Design the piece that holds the fixed end of an air muscle in a knee exoskeleton, feeds it with air and sets the length of its rope. Heights are from the end face of the muscle's fitting, upward.

- Muscle port: M14 x 1, 12 mm deep, with a mouth 14.8 mm wide and 2.4 mm deep for a 12 x 1.5 O-ring.
- Above it, a fixed cap 3.5 mm thick with an M14 x 1 thread; its underside is at 5 mm. A 3 mm lock nut sits on the cap.
- Turning the piece must raise the muscle by 3 mm or lower it by 2 mm, from above, with the air fitting in place. The muscle is free to turn in its tube while the rope is slack.
- Air fitting: a push-in cartridge for a cavity 10 mm wide and 10 mm deep. Its bore is 6.2 mm; the hose's bore is 4 mm.
- Pull 1,550 N, pressure 0.7 MPa. Ten a year.

Three jobs share one axis: pull, air and adjustment. I turn a hollow stud from 7075-T6 with M14 x 1 threads on both sides of a collar.

The lower stud is 11.5 mm long, half a millimetre short of the port's floor, so the 18 mm collar seats on the muscle's face and shuts the O-ring in. The collar is 2 mm thick, which leaves exactly 3 mm to the cap for taking up rope. The top stands 2 mm above the lock nut for letting it out. Both threads are right-hand and of one pitch, so the turn that takes up rope also tends to unscrew the lower stud, which would leave the muscle where it was. I therefore tighten the collar on the muscle and secure the lower stud with medium threadlocker, so that the muscle turns with the piece.

The cartridge's cavity is bored from the top and a 9 mm bore comes from below. Between them a 5 mm hexagon is broached. Its corners measure 5.8 mm, so the key passes through the cartridge. Its 21.7 mm² also exceeds the hose's 12.6 mm².

The weakest section is where the cavity meets the thread relief: 12.4 mm over 10 mm, or 42 mm². It sees 1,550 / 42 = 37 MPa.

CAD program (build123d, mm):

```python
"""Anchor. A collar between two threads. The stud stops short of the port's floor, so the collar closes its mouth, at z = 0."""

import math
from build123d import *

LEAD_IN = 0.5
CAP_T = 3.5
END_PORT_D = 14
HEAD_PORT_L = 12
TAKE_UP, LET_OUT = 3, 2
ANCHOR_KEY, ANCHOR_BORE, ANCHOR_BORE_L = 5, 9, 7
LOCK_NUT_H = 3
INLET_D = 10
INLET_L = 10
ANCHOR_COLLAR_D, ANCHOR_COLLAR_T, ANCHOR_RELIEF_W = 18, 2, 1.5  # the collar seats on the muscle's head and shuts the O-ring in
ANCHOR_STUD_L = HEAD_PORT_L - 0.5
ANCHOR_TOP = ANCHOR_COLLAR_T + TAKE_UP + CAP_T + LOCK_NUT_H + LET_OUT
SEAL_GROOVE_D, SEAL_GROOVE_W = 12.4, 2.2


def half_section(points, plane=Plane.XZ):
    """A closed (radius, height) profile to revolve."""
    with BuildSketch(plane) as section:
        Polygon(*points, align=None)
    return section.sketch


def posts(places, radius, low, high):
    """Round posts along z, to add or to take away."""
    return [Solid.make_cylinder(radius, high - low, Plane((*place, low))) for place in places]


def bores(places, d, mouth, floor, lead_in=LEAD_IN):
    """Flat-bottomed holes along z from mouth to floor, with a chamfer at the mouth."""
    way = math.copysign(1, floor - mouth)
    section = half_section([(0, mouth), (d / 2 + lead_in, mouth), (d / 2, mouth + way * lead_in), (d / 2, floor), (0, floor)]).face()
    return [Pos(*place) * Solid.revolve(section, 360, Axis.Z) for place in places]


thread, groove, collar, floor = END_PORT_D / 2, SEAL_GROOVE_D / 2, ANCHOR_COLLAR_D / 2, ANCHOR_BORE_L - ANCHOR_STUD_L
relief_end = ANCHOR_COLLAR_T + ANCHOR_RELIEF_W
with BuildPart() as anchor:
    revolve(half_section([(0, -ANCHOR_STUD_L), (thread - 0.7, -ANCHOR_STUD_L), (thread, 0.7 - ANCHOR_STUD_L), (thread, -SEAL_GROOVE_W), (groove, -SEAL_GROOVE_W), (groove, 0),
                          (collar, 0), (collar, ANCHOR_COLLAR_T), (groove, ANCHOR_COLLAR_T), (groove, relief_end),
                          (thread, relief_end), (thread, ANCHOR_TOP - 0.7), (thread - 0.7, ANCHOR_TOP), (0, ANCHOR_TOP)]), Axis.Z)
    add(bores([(0, 0)], INLET_D, ANCHOR_TOP, ANCHOR_TOP - INLET_L - LEAD_IN, 0.3) + posts([(0, 0)], ANCHOR_BORE / 2, -ANCHOR_STUD_L, floor), mode=Mode.SUBTRACT)
    with BuildSketch(Plane.XY.offset(floor)):
        RegularPolygon(ANCHOR_KEY / 2, 6, major_radius=False)
    extrude(amount=ANCHOR_TOP - floor, mode=Mode.SUBTRACT)

result = anchor.part
```
